- Left wall of a sample collector's bay; carries one of its rails and the belt drive.
- Datum: cabinet's front middle on the bench; x right, y back, z up.
- Bay face x 107. Floor top z 18, with M4 screws rising at x 91, y 100, 330, 560.
- Rail: seat z 211, centre x 93, M3 at y 244.5, 319.5, 394.5, 469.5; end blocks screwed from below, M4, y 172, 542.
- Belt motor (22 mm pilot, M3 on a 31 mm square) hangs at (68, 572) and slides ±3 mm along y; idler M4 at (68, 165).
- M4 sensors: upward (81; 188, 526), into the bay (y 120, z 97.5).
- M4 cross screws (y, z): (60, 28), (470, 28), (402, 113), (402, 137).
- A 40° skin rises rearward from y 1.5, z 117.3.
- Loads: belt 55 N; jammed needles put 100 N and 10 N m on the rail.
- 120 a year.

One folded sheet replaces a wall, a foot and a rail bed. It is 2 mm steel, laser-cut, bent and powder-coated. Foot and ledge both turn outward, so the bay side stays smooth for the drawer.

The ledge is 61 mm wide, to reach the belt. The rail sits close to the bend, its centre 12 mm from the wall's outer face, so the jam load has a short lever, and the rail itself spreads it along the ledge.

The motor's pilot hole and its four screw holes are slots 6 mm longer than they are wide, which gives the ±3 mm for tightening the belt. Rail, idler, sensors and foot use self-clinching nuts, whose holes are drilled in a jig after bending.

The front edge is cut parallel to the sloping skin, and the ledge starts only at y 150, where there is height for it.

The model, in CadQuery:

```python
"""Left bay wall."""

from math import radians, tan
import cadquery as cq

FOOT_H = 16
CREASE_Z = 118
SLOPE = 40
CHASSIS_T = 2
BEND_R = 2
BAY_X = 232
BAY_W = 250
RIM_H = 20
TRAY_Z = 53
RACK_T = 3
SHELF_SHEET = 3
RACK_TIER = 40
ROW_Y = 112
REACH = 290
OVERRUN = 2
RAIL_STOP, BUMPER = (12, 22), (10, 8)  # a block at each end of the driven rail; its buffer meets the bridge end on
BAY_WALL_END, LEDGE_Y, LEDGE_Z, LEDGE_W = 600, 150, 211, (61, 27)
GUIDEWAY_X = 139
BRIDGE_D = 48
OVERHANG = 100
BELT_X = 68
BELT_Y = (165, 572)
TENSION = 3
TROUGH_Z = 101
NEMA17 = (42.3, 22, 31, 3)
THREAD = {2.5: (0.45, 2.9, 2, 4.5), 3: (0.5, 3.4, 2.5, 5.5), 4: (0.7, 4.5, 3, 7), 5: (0.8, 5.5, 4, 8.5), 6: (1, 6.6, 5, 10), 8: (1.25, 9, 6, 13)}
CLINCH = {3: (4.2, 6.3, 1.5), 4: (5.4, 7.9, 2), 5: (6.4, 8.7, 2)}


def span(size, middle=0):
    return middle - size / 2, middle + size / 2


def row(count, pitch, middle=0):
    return [middle + (k - (count - 1) / 2) * pitch for k in range(count)]


FLOOR_Z = FOOT_H + CHASSIS_T
RIM_SCREW_Z = FOOT_H + RIM_H - 8
BAY = span(BAY_W, BAY_X)
NEEDLE_Y = ROW_Y + REACH
BRIDGE_Y = NEEDLE_Y + OVERHANG
GUIDEWAY_Y = BRIDGE_Y - REACH / 2
BAY_WALL_SCREW_Y, BAY_WALL_SCREW_X, BAY_FLOOR_SCREW_Y = (100, 330, 560), 16, (60, 470)
TROUGH_SCREW_Z = (TROUGH_Z + 12, TROUGH_Z + 36)
GUIDEWAY_SCREW_Y = row(4, 75, GUIDEWAY_Y)
RAIL_STOPS = [(BAY_X - GUIDEWAY_X, y) for y in span(REACH + BRIDGE_D + 2 * (OVERRUN + BUMPER[1]) + RAIL_STOP[0], GUIDEWAY_Y)]
RACK_SENSOR = (120, TRAY_Z + RACK_T + RACK_TIER + SHELF_SHEET / 2)  # it sees the lower shelf's edge of a seated rack
ROW_SENSORS = [(BELT_X + 13, y) for y in span(REACH + BRIDGE_D, GUIDEWAY_Y)]  # they see the bridge's edges at the first row and at home


def holes(plane, d, points):
    """Cutters through the sheet, down from its face."""
    return plane.pushPoints(points).circle(d / 2).extrude(-CHASSIS_T)


# A wall of the bay, with its foot and its ledge for the guideway folded outward.
x = BAY[0]
foot_x, ledge_x = x - 26, x - LEDGE_W[0]
wall = (
    cq.Workplane("XZ", origin=(0, 2, 0))
    .polyline([
        (ledge_x, LEDGE_Z),
        (x, LEDGE_Z),
        (x, FLOOR_Z),
        (foot_x, FLOOR_Z),
        (foot_x, FLOOR_Z + CHASSIS_T),
        (x - CHASSIS_T, FLOOR_Z + CHASSIS_T),
        (x - CHASSIS_T, LEDGE_Z - CHASSIS_T),
        (ledge_x, LEDGE_Z - CHASSIS_T),
    ])
    .close()
    .extrude(-(BAY_WALL_END - 2))
    .edges("|Y").edges(">>X[-2]").fillet(BEND_R)
    .edges("|Y").edges(">X").fillet(BEND_R + CHASSIS_T)
)

side = cq.Workplane("YZ", origin=(x, 0, 0))
ledge = cq.Workplane("XY", origin=(0, 0, LEDGE_Z))
foot = cq.Workplane("XY", origin=(0, 0, FLOOR_Z + CHASSIS_T))

brow, knee = LEDGE_Z - 8, CREASE_Z - 0.8
slope = tan(radians(SLOPE))
wall = wall.cut(
    side.moveTo(0, knee - 2 * slope)
    .lineTo(2 + (brow - knee) / slope, brow)
    .lineTo(LEDGE_Y - 2, brow)
    .threePointArc((LEDGE_Y - 2 + 2 * 0.5 ** 0.5, brow + 2 - 2 * 0.5 ** 0.5), (LEDGE_Y, brow + 2))
    .lineTo(LEDGE_Y, LEDGE_Z)
    .lineTo(0, LEDGE_Z)
    .close()
    .extrude(80, both=True)
)
wall = wall.cut(cq.Workplane("XY").box(160, 10, 8, centered=(True, False, False)).translate((x, 0, FLOOR_Z)))

wall = wall.cut(holes(foot, CLINCH[4][0], [(x - BAY_WALL_SCREW_X, y) for y in BAY_WALL_SCREW_Y]))
wall = wall.cut(holes(side, THREAD[4][1], [(y, RIM_SCREW_Z) for y in BAY_FLOOR_SCREW_Y] + [(NEEDLE_Y, z) for z in TROUGH_SCREW_Z]))
wall = wall.cut(holes(ledge, CLINCH[3][0], [(BAY_X - GUIDEWAY_X, y) for y in GUIDEWAY_SCREW_Y]))

# the motor slides to tighten the belt
motor = cq.Workplane("XY", origin=(BELT_X, BELT_Y[1], LEDGE_Z))
boss_d, screw_d = NEMA17[1] + 0.4, THREAD[3][1]
wall = wall.cut(motor.slot2D(boss_d + 2 * TENSION, boss_d, 90).extrude(-CHASSIS_T))
wall = wall.cut(motor.rarray(NEMA17[2], NEMA17[2], 2, 2).slot2D(screw_d + 2 * TENSION, screw_d, 90).extrude(-CHASSIS_T))

wall = wall.cut(holes(ledge, CLINCH[4][0], [(BELT_X, BELT_Y[0])] + ROW_SENSORS))
wall = wall.cut(holes(ledge, THREAD[4][1], RAIL_STOPS))
wall = wall.cut(holes(side, CLINCH[4][0], [RACK_SENSOR]))

result = wall
```
